The guide and rack of a long machine rail must be shielded from spatter on the table side. This part covers that side and part of the top. Three in a row close 15,900 mm between two end boxes.

u runs from the rail's centre line toward the table, z from the floor. Supports stand every 1,060 mm, the first and last 1,060 mm away from the end boxes. Their outer edge is at u = 222, their top at z = 573.5, and the top's inner end at u = 146. Each has an M5 thread in its top at u = 155 and another in its outer edge at z = 212.

Foot plates reach out to u = 228 with their tops at z = 115; studs rise to z = 121. The leg of a folding bellows slides along your top at u = 209, and a gantry's sheet passes at z = 590. A kerb 3 mm wide and 12 mm high is welded along your top from u = 212 to 215, to keep the leg in. We need 180 a year.

Three equal lengths share out the row at five support pitches each, 5,300 mm, so every joint falls on a support and the two neighbours share its screws through half-holes. Next to the end boxes the last 1,060 mm stand free.

Covers of the full 5,300 mm fill the 15,900 mm with no play, and the paint on their six ends alone makes the row too long to go in. So each is 5,298 mm long: 1 mm off either end, with the holes still centred on the supports. That gives 2 mm at each joint, with a support behind it, and 1 mm at each end box. The kerb is a part of its own, and its designer is asked to make it 5,298 mm long too, so that it ends flush with the cover.

The section is an angle of 1.5 mm DC01, laser-cut, folded once, and sprayed after the kerb is welded on. The upright face lies against the supports' edges. The top, 79.5 mm wide, runs in to u = 144, past the supports' end, and its surface at z = 575 is a smooth track for the bellows, 15 mm under the gantry's sheet; the kerb comes within 3 mm of it.

The lower edge stops at z = 145. Going further down would bring it to the foot plates, which stand out beyond the face; this way it clears their tops by 30 mm and the studs by 24.

The holes are 7 mm for M5 screws, since six in a row over 5.3 m won't all match to a tenth.

The part in FreeCAD (millimetres):

```python
"""Inner cover."""

import math

import FreeCAD as App
import Part
from FreeCAD import Vector

SECTION = 2120
FOOT_PITCH = SECTION / 2
COVER_T, COVER_L = 1.5, 5 * FOOT_PITCH - 2  # 1 mm off either end, so that three in a row go in
INNER_U, INNER_Z, INNER_SCREW_U = (146, 222), (145, 575), 155
LOW_SCREW_Z = 212
DOWN = Vector(0, 0, -1)
RIGHT = Vector(1, 0, 0)


def row(pitch, count):
    return [pitch * (k - (count - 1) / 2) for k in range(count)]


def holes(points, way, d, depth):
    """Cylinders along way that reach 1 mm past either face of the sheet."""
    return [Part.makeCylinder(d / 2, depth + 2, p - way, way) for p in points]


lip = INNER_U[0] - 2
edge = INNER_U[1]
heights = INNER_Z
screw = INNER_SCREW_U

# The section of folded sheet, with the bend's radii about one centre
bend_r = COVER_T
bend_u = edge - bend_r
bend_z = heights[1] - COVER_T - bend_r


def at(u, z):
    """Point of the section at the cover's front end."""
    return Vector(u, -COVER_L / 2, z)


def bend(r):
    """Quarter arc from the upright to the top flange."""
    mid = r * math.sqrt(0.5)
    return Part.Arc(at(bend_u + r, bend_z), at(bend_u + mid, bend_z + mid), at(bend_u, bend_z + r)).toShape()


outer = [
    at(edge + COVER_T, heights[0]),
    at(edge + COVER_T, bend_z),
    at(bend_u, heights[1]),
    at(lip, heights[1]),
]
inner = [
    at(lip, heights[1] - COVER_T),
    at(bend_u, heights[1] - COVER_T),
    at(edge, bend_z),
    at(edge, heights[0]),
]
section = Part.Wire([
    Part.makeLine(outer[0], outer[1]),
    bend(bend_r + COVER_T),
    Part.makeLine(outer[2], outer[3]),
    Part.makeLine(outer[3], inner[0]),
    Part.makeLine(inner[0], inner[1]),
    bend(bend_r),
    Part.makeLine(inner[2], inner[3]),
    Part.makeLine(inner[3], outer[0]),
])

stays = row(FOOT_PITCH, 6)  # hole places; at each joint two covers share a support and its screws, at an end box there is none
cover = Part.Face(section).extrude(Vector(0, COVER_L, 0))
cover = cover.cut(
    holes([Vector(screw, y, heights[1]) for y in stays], DOWN, 7, COVER_T)
    + holes([Vector(edge, y, LOW_SCREW_Z) for y in stays], RIGHT, 7, COVER_T)
)

result = cover
Part.show(result)
```
